Four legs carry a 2 kg camera mast over a robot's hatch, which makes twenty a year. Take the mast's axis as datum and the seat on the hatch ring as height 0. The seat is 58 wide, runs from radius 221 to the ring's edge at 250, which is rounded from 246.8 outward, and has M5 threads at radius 241.5, 20.5 to either side of the leg's centreline. The mast's plate has its underside at height 45.5, with M4 threads at radius 85.5, 18 to either side. A servo hangs through the plate out to radius 77.5. Two thin cables must be tied along one leg. If a line snags the mast, a foot pushes up with 21 N. Spray and sun act on it all season.

A flat strip with two bends links the plate to the ring: level under the plate, down at 17.6°, level again on the seat. That is laser and press-brake work in 316 stainless, which needs no coating against spray. The leg is 52 wide and starts at radius 78.5, clear of the servo. A 30 mm slot, open at the foot, leaves two 11 mm tines. It saves weight and lets cable ties pass round a tine. The slot's upper end is the critical section: 21 N × 133 mm / 14.7 mm³ = 190 MPa, just under the yield of about 205. Sheet of 1.5 mm would reach 340, so I take 2 mm. Each tine ends in a round toe about its screw, inside the ring's edge. The toe's tip overhangs the seat's flat by 1 mm, but the flat still reaches 4.5 beyond the screw's axis, which is enough to bear it. The foot holes are 5.3 and the upper ones 4.5, which leaves a little play for bending errors.

CAD program (FreeCAD, mm):

```python
"""Mast leg, along +x from the mast's axis. The seat on the ring is at z = 127.5 here, not at 0."""

import math
import FreeCAD as App
import Part
from FreeCAD import Vector

CLEAR = {3: 3.4, 4: 4.5, 5: 5.5, 6: 6.6}  # clearance holes
SEAT_Z = 127.5
PLATE_TOP = 181
PLATE_T = 8
PLATE_BOTTOM = PLATE_TOP - PLATE_T
LEG_T, LEG_W, LEG_SLOT, LEG_BEND_R = 2, 52, 30, 2
LEG_START, LEG_KNEE, LEG_ANKLE, LEG_SLOT_FROM = 78.5, 95, 232.5, 14
LEG_TINE = (LEG_W + LEG_SLOT) / 4
LEG_TOP_SCREWS, LEG_FOOT_SCREWS = [(85.5, -18), (85.5, 18)], [(241.5, -LEG_TINE), (241.5, LEG_TINE)]
LEG_SLOPE = math.degrees(math.atan2(PLATE_BOTTOM - LEG_T - SEAT_Z, LEG_ANKLE - LEG_KNEE))
UP = Vector(0, 0, 1)


def bore(d, z0, z1, at):
    return [Part.makeCylinder(d / 2, z1 - z0, Vector(x, y, z0)) for x, y in at]


def outline(points):
    """A face through corners; a third number rounds that corner."""
    corners = [Vector(p[0], p[1], 0) for p in points]
    starts, ends, arcs = [], [], []
    for i, corner in enumerate(corners):
        start = end = corner
        if len(points[i]) == 3:
            radius = points[i][2]
            a = (corners[i - 1] - corner).normalize()
            b = (corners[(i + 1) % len(corners)] - corner).normalize()
            half = a.getAngle(b) / 2
            start = corner + a * (radius / math.tan(half))
            end = corner + b * (radius / math.tan(half))
            middle = corner + (a + b).normalize() * (radius / math.sin(half) - radius)
            arcs.append(Part.Arc(start, middle, end).toShape())
        else:
            arcs.append(None)
        starts.append(start)
        ends.append(end)
    edges = []
    for i, arc in enumerate(arcs):
        if arc:
            edges.append(arc)
        edges.append(Part.LineSegment(ends[i], starts[(i + 1) % len(starts)]).toShape())
    return Part.Face(Part.Wire(edges))


def slab(length, width, corner, at=(0, 0)):
    return outline([(at[0] + i * length / 2, at[1] + j * width / 2, corner) for i, j in ((-1, -1), (1, -1), (1, 1), (-1, 1))])


def inward(points, by):
    """The line that runs at a distance to the right of these corners, with the blends that go with it."""
    ways = [Vector(b[0] - a[0], b[1] - a[1], 0).normalize() for a, b in zip(points, points[1:])]
    moved = []
    for point, a, b in zip(points, [ways[0], *ways], [*ways, ways[-1]]):
        shift = Vector(a.y + b.y, -a.x - b.x, 0) * (by / (1 + a.dot(b)))
        moved.append((point[0] + shift.x, point[1] + shift.y, *[r + (by if a.cross(b).z > 0 else -by) for r in point[2:]]))
    return moved


toe = LEG_FOOT_SCREWS[0][0]
LEG_LINE = [(LEG_START, PLATE_BOTTOM - LEG_T), (LEG_KNEE, PLATE_BOTTOM - LEG_T, LEG_BEND_R),
            (LEG_ANKLE, SEAT_Z, LEG_BEND_R + LEG_T), (toe, SEAT_Z)]

profile = outline(LEG_LINE + inward(LEG_LINE, -LEG_T)[::-1])
profile.rotate(Vector(0, 0, 0), Vector(1, 0, 0), 90)
profile.translate(Vector(0, -LEG_W / 2, 0))
leg = profile.extrude(Vector(0, LEG_W, 0))

slope = App.Placement(Vector(LEG_KNEE, 0, PLATE_BOTTOM - LEG_T), App.Rotation(Vector(0, 1, 0), LEG_SLOPE))
slot = slab(200, LEG_SLOT, 5, (LEG_SLOT_FROM + 100, 0)).translated(Vector(0, 0, -20)).extrude(Vector(0, 0, 40))
leg = leg.cut(slot.transformed(slope.toMatrix()))

# half-round ends of the tines
tips = []
for x, y in LEG_FOOT_SCREWS:
    centre = Vector(x, y, SEAT_Z)
    tip = Part.makeCylinder((LEG_W - LEG_SLOT) / 4, LEG_T, centre, UP, 180)
    tip.rotate(centre, UP, -90)
    tips.append(tip)
leg = leg.multiFuse(tips).removeSplitter()

holes = bore(5.3, SEAT_Z, SEAT_Z + LEG_T, LEG_FOOT_SCREWS)
holes += bore(CLEAR[4], PLATE_BOTTOM - LEG_T, PLATE_BOTTOM, LEG_TOP_SCREWS)

result = leg.cut(holes).removeSplitter()
Part.show(result)
```
